Inside a robot's ball-shaped head we need one bracket for a camera and a lamp board. It turns with the head, 90 degrees either way; 30 a year, indoors.

From the ball's centre, y rearward and z up:

- It stands on the neck's flat top at z −141, clamped by four M4 screws on a 46 mm circle, at 45 degrees to straight ahead. Head cables come up through a 22 mm hole in the middle, in a grommet for 2 mm sheet. The grommet's lower lip, 26 mm wide and 1.5 mm thick, lies in a recess in the neck's top, 30 mm wide and 2 mm deep.
- It is lowered in from above through a round hole, 85.6 mm wide, at z −110 to −107. It must stand clear of this hole.
- The camera (60 g, 38 mm square, two M3 threads 28 mm apart) looks straight ahead. Its back lies at y −80, z 14, and its cable leaves from the middle of the back.
- The lamp board, 86 × 36 mm, stands on two M3 press-in standoffs 42 mm apart (4.2 mm holes). It faces forward and down at 45 degrees, with the mounting face centred at y −55, z −55.

Camera, lamps and neck need three faces at different angles, and a single strip of sheet can give them all. It is laser-cut from 2 mm aluminium and bent three times. 2 mm suits the grommet and is stiff enough for 60 g of camera.

From the foot the strip rises upright at y −30, leans forward at 45 degrees to carry the lamp board, and ends in an upright face at y −80 for the camera.

The round hole sets the width. At 54 mm wide and 30 mm ahead of the axis, the strip's corners lie 40.4 mm out, against a 42.8 mm radius. The foot still has over 7 mm of metal outside its screw holes.

The foot has the 22 mm cable hole and four 4.5 mm screw holes. A 12 mm hole behind the camera lets its cable out to the rear, so it needs no sharp bend round the edge.

CAD program (CadQuery, mm):

```python
"""Head carrier."""

import math
import cadquery as cq

HEAD_Z = 851
EYE_Z = 14
POST_TOP = 650
LAMP_FIX = [(-21, 0), (21, 0)]
NECK_PLATE_T = 4
NECK_Z = POST_TOP + NECK_PLATE_T
SPINDLE_BORE = 22
SPINDLE_TOP = 50
SPINDLE_PCD = 46
HUB_Z = NECK_Z + SPINDLE_TOP
HUB_WEB = 6
CARRIER_T, CARRIER_W, CAMERA_PITCH = 2, 54, 28
CARRIER = [(26, HUB_Z + HUB_WEB - HEAD_Z), (-30, HUB_Z + HUB_WEB - HEAD_Z), (-30, -80), (-80, -30), (-80, 36)]  # y, z of its front face
CLEAR = {3: 3.4, 4: 4.5, 5: 5.5, 6: 6.6, 12: 12.5}
STANDOFF_HOLE = 4.2

LAMP_SEAT = cq.Workplane(
    cq.Plane(
        origin=(0, (CARRIER[2][0] + CARRIER[3][0]) / 2, (CARRIER[2][1] + CARRIER[3][1]) / 2),
        xDir=(1, 0, 0),
        normal=(0, -1, -1),
    )
)
CAMERA = cq.Workplane("XZ", origin=(0, CARRIER[3][0], EYE_Z))


def make_head_carrier():
    foot = CARRIER[0][1] + CARRIER_T
    miter = CARRIER_T * math.tan(math.radians(22.5))  # at the two 45 degree bends
    back = [
        (CARRIER[0][0], foot),
        (CARRIER[1][0] + CARRIER_T, foot),
        (CARRIER[2][0] + CARRIER_T, CARRIER[2][1] + miter),
        (CARRIER[3][0] + CARRIER_T, CARRIER[3][1] + miter),
        (CARRIER[4][0] + CARRIER_T, CARRIER[4][1]),
    ]
    carrier = cq.Workplane("YZ").polyline(CARRIER + back[::-1]).close().extrude(CARRIER_W / 2, both=True)

    inner, outer = CARRIER_T, 2 * CARRIER_T
    bends = [
        (CARRIER[1], outer), (back[1], inner),
        (CARRIER[2], inner), (back[2], outer),
        (CARRIER[3], outer), (back[3], inner),
    ]
    for (y, z), r in bends:
        carrier = carrier.edges(cq.selectors.NearestToPointSelector((0, y, z))).fillet(r)
    carrier = carrier.edges("(|Y and >Z) or (|Z and >Y)").fillet(6)

    spindle = cq.Workplane("XY", origin=(0, 0, foot))
    return (
        carrier
        .copyWorkplane(spindle).pushPoints([(0, 0)]).hole(SPINDLE_BORE, CARRIER_T)
        .copyWorkplane(spindle).polarArray(SPINDLE_PCD / 2, 45, 360, 4).hole(CLEAR[4], CARRIER_T)
        .copyWorkplane(LAMP_SEAT).pushPoints(LAMP_FIX).hole(STANDOFF_HOLE, CARRIER_T)
        .copyWorkplane(CAMERA).pushPoints([(-CAMERA_PITCH / 2, 0), (CAMERA_PITCH / 2, 0)]).hole(CLEAR[3], CARRIER_T)
        .copyWorkplane(CAMERA).pushPoints([(0, 0)]).hole(12, CARRIER_T)
    )


result = make_head_carrier()
```
